Rotor shaft for a 3,000 rpm servomotor, 3,000 a year. All stations are in mm from its front end.

A gear pinion with an 8.02 mm shank, 15 long and knurled over its first 5, is pressed into that end. At the gears' limit it brings 3.7 N m and 810 N sideways, 7 mm ahead of the end. An oil flinger sits at 1 to 5.5 and a lip seal runs at 6 to 13, both on 17 mm. The front bearing, bore 17, covers 16.5 to 28.5. Arc magnets, inner diameter 28, cover 38.5 to 123.5. The brake's hub, bore 12, with a 4 x 4 x 16 key, fills 133.5 to 165.5, and the rear bearing, bore 12, follows to 175.5, held by a circlip. A resolver rotor, bore 10, with a 3 x 3 x 8 key, sits at 180 to 195.5 under a washer and M8 nut. A cover closes the space at 204.5. The magnets' angle to the resolver matters.

One piece of C45 serves as shaft and magnet core: the 28 mm core carries the flux, and there is no joint to slip. It is turned, the seal track is hardened, and the seats are ground to 17.01 and 12.01 mm.

The side load bends it most at the front bearing: 810 N x 29.5 mm is 24 N m, or 50 MPa on 17 mm. The hole for the pinion is 8 mm wide and 17 mm deep, 2 mm more than the shank, which ends before the bearing and so cannot swell its seat.

A 24 mm collar stops the front bearing and an 18 mm waist stops the brake's hub. The tail steps down to 12, 10 and 8 mm, so everything on it slides on from the rear. Both keyseats lie on one line, from which the magnets can be clocked. The shaft ends at 204 mm.

CAD program (OpenSCAD, mm):

```openscad
// Motor shaft. z = 0 is its front end; names that end in _Y are stations along the whole machine, on which that end lies at 106.5.

$fn = 96;

LEAD_IN = 0.5;
ROTOR_SEAT = 0.01;
DRILL_POINT = 140;
FRONT_BEARING = [17, 40, 12];  // 6203, floating
FRONT_BEARING_Y = 123;
REAR_BEARING = [12, 32, 10];  // 6201, located beside the brake, so that warmth leaves the brake's gap as it is
REAR_BEARING_Y = 272;
SHAFT_CLIP = [11.5, 1.1];  // groove diameter, width
MESH_Y = 99.5;
PINION_W = 14;
SHANK_D = 8;
SHANK_L = 15;
BRAKE_KEY = [4, 4, 16, 2.5];  // width, height, length, depth in the shaft
RESOLVER_KEY = [3, 3, 8, 1.8];
STACK_Y = 145;
LAMINATION_T = 0.5;
LAMINATIONS = 170;
STACK_L = LAMINATIONS * LAMINATION_T;
STACK_END_Y = STACK_Y + STACK_L;
CORE_D = 28;
NOSE_END_Y = MESH_Y + PINION_W / 2;
MOTOR_COLLAR_D = 24;
MOTOR_WAIST_D = 18;
TAIL_D = 10;
TAIL_THREAD = 8;
TAIL_END_Y = 310.5;
BRAKE_HUB_Y = 240;
RESOLVER_L = 16;
RESOLVER_Y = 286.5;

// Corners [radius, z] of a turned surface. A step is its diameter, its end, and the chamfers at its start and end (negative in a bore).
function contour(start, steps, datum = 0) = [
    for (i = [0 : len(steps) - 1])
        let (
            r = steps[i][0] / 2,
            from = (i == 0 ? start : steps[i - 1][1]) - datum,
            end = steps[i][1] - datum,
            first = steps[i][2],
            last = steps[i][3]
        )
        each concat(
            first != 0 ? [[r - first, from], [r, from + abs(first)]] : [[r, from]],
            last != 0 ? [[r, end - abs(last)], [r - last, end]] : [[r, end]]
        )
];

function reversed(points) = [for (i = [len(points) - 1 : -1 : 0]) points[i]];

function drill_point(d) = d / 2 * tan(90 - DRILL_POINT / 2);

module ring(bore, outside, width, z = 0) {
    translate([0, 0, z])
        linear_extrude(width)
            difference() {
                circle(d = outside);
                circle(d = bore);
            }
}

// The closed keyway in a shaft, on +x.
module keyseat(key, shaft_d, z) {
    translate([shaft_d / 2 - key[3], 0, z])
        rotate([90, 0, 90])
            linear_extrude(key[1])
                hull()
                    for (side = [-1, 1])
                        translate([0, side * (key[2] - key[0]) / 2])
                            circle(d = key[0]);
}

REAR_CLIP_Y = REAR_BEARING_Y + REAR_BEARING[2];
TAIL_NUT_Y = RESOLVER_Y + RESOLVER_L - 0.5;
MOTOR_SHAFT_OUTSIDE = contour(NOSE_END_Y, [
    [FRONT_BEARING[0] + ROTOR_SEAT, FRONT_BEARING_Y + FRONT_BEARING[2], LEAD_IN, 0],
    [MOTOR_COLLAR_D, STACK_Y, LEAD_IN, 0],
    [CORE_D, STACK_END_Y, 0.3, 0.3],
    [MOTOR_WAIST_D, BRAKE_HUB_Y, 0, LEAD_IN],
    [REAR_BEARING[0] + ROTOR_SEAT, RESOLVER_Y, 0, 0.3],
    [TAIL_D, TAIL_NUT_Y - 0.5, 0, 0.3],
    [TAIL_THREAD, TAIL_END_Y, 0, 0.8]
], datum = NOSE_END_Y);
SHANK_HOLE_L = SHANK_L + 2;
MOTOR_SHAFT_INSIDE = concat(
    contour(0, [[SHANK_D, SHANK_HOLE_L, -LEAD_IN, 0]]),
    [[0, SHANK_HOLE_L + drill_point(SHANK_D)], [0, TAIL_END_Y - NOSE_END_Y]]
);
BRAKE_KEY_AT = BRAKE_HUB_Y + 3 + BRAKE_KEY[2] / 2 - NOSE_END_Y;
RESOLVER_KEY_AT = (RESOLVER_Y + TAIL_NUT_Y) / 2 - NOSE_END_Y;

difference() {
    rotate_extrude()
        polygon(concat(MOTOR_SHAFT_OUTSIDE, reversed(MOTOR_SHAFT_INSIDE)));
    ring(SHAFT_CLIP[0], MOTOR_COLLAR_D, SHAFT_CLIP[1], REAR_CLIP_Y - NOSE_END_Y);
    keyseat(BRAKE_KEY, REAR_BEARING[0], BRAKE_KEY_AT);
    keyseat(RESOLVER_KEY, TAIL_D, RESOLVER_KEY_AT);
}
```
